Each wheel of a 160 kg spraying robot hangs on a swing arm. This part is the arm's main member and joins wheel bearing, gearbox, pivot and damper. Datum: the wheel axle, u toward the robot's end, v up.

- Bearing housing: 62 mm spigot at (0, 0), four M6 screws on an 86 mm circle at 45 degrees, passing through into the gearbox behind.
- Pivot tube, 25 mm outside, welded in at (-158, 25).
- Damper's lower eye: an M8 bolt at (-75, 10), put in from the gearbox side.
- Damper's spring collar, 44 mm across, stands upright over that eye from 39 mm above it. It reaches 10 mm past the gearbox face, so the plate's top edge must stay below it while the arm swings 9 degrees up and 5 down.
- Two 18 mm guard bars are welded on at (55, -38) and (55, -70).
- Room: 14 mm between gearbox face and tyre. The floor is 135 mm below the axle.
- Loads at the tyre's contact, 56 mm outboard: up to 540 N up and 430 N sideways when the robot skids round.
- Wet floor, knocks from kerbs.
- 400 a year, for left and right corners.

Everything bolts or welds to one plane, so the arm is a flat plate, laser cut from 8 mm S355. Being flat, it can be turned over, and one part serves all four corners.

The weakest place is just ahead of the pivot tube, where the plate is about 55 mm high. The side force bends it there with 430 × 0.145 = 62 N m, or 106 MPa. The same force acts 148 mm below the middle of that section and, together with the wheel's offset, twists it with 94 N m, or 88 MPa in shear. Combined that is about 185 MPa, against a yield of 355.

Eight millimetres also gives the damper's M8 bolt a thread one diameter long, with no nut on the tyre side, and leaves 6 mm to the tyre. The front edge runs down to 85 mm below the axle to carry both guard bars, which leaves 50 mm over the floor. The M6 and M8 holes are finished in a jig after welding, so heat can't pull them out of place.

The part in CadQuery (millimetres):

```python
"""Arm plate."""

import cadquery as cq

CLEAR = {3: 3.4, 4: 4.5, 5: 5.5, 6: 6.6, 8: 9, 10: 11}  # clearance holes; a hole at a screw's own size is tapped
PIVOT = (-158, 25)
DAMPER_EYE = (-75, 10)
ARM_T = 8
ARM_OUTLINE = [(-179, 46, 20), (-179, -2, 20), (69, -91, 14), (69, 0, 30), (35, 55, 30), (-28, 55, 25), (-70, 30, 40)]
PIVOT_TUBE_D = 25
HOUSING_PCD = 86
SPIGOT_D = 62

plate = (
    cq.Workplane("XY")
    .workplane(offset=-ARM_T / 2)
    .polyline([(x, y) for x, y, r in ARM_OUTLINE])
    .close()
    .extrude(ARM_T)
)
for x, y, r in ARM_OUTLINE:
    plate = plate.edges(cq.selectors.NearestToPointSelector((x, y, 0))).fillet(r)

result = (
    plate.faces(">Z")
    .workplane(origin=(0, 0, 0))
    .hole(SPIGOT_D + 0.4)
    .polarArray(HOUSING_PCD / 2, 45, 360, 4)
    .hole(CLEAR[6])
    .pushPoints([PIVOT])
    .hole(PIVOT_TUBE_D + 0.3)
    .pushPoints([DAMPER_EYE])
    .hole(8)
)
```
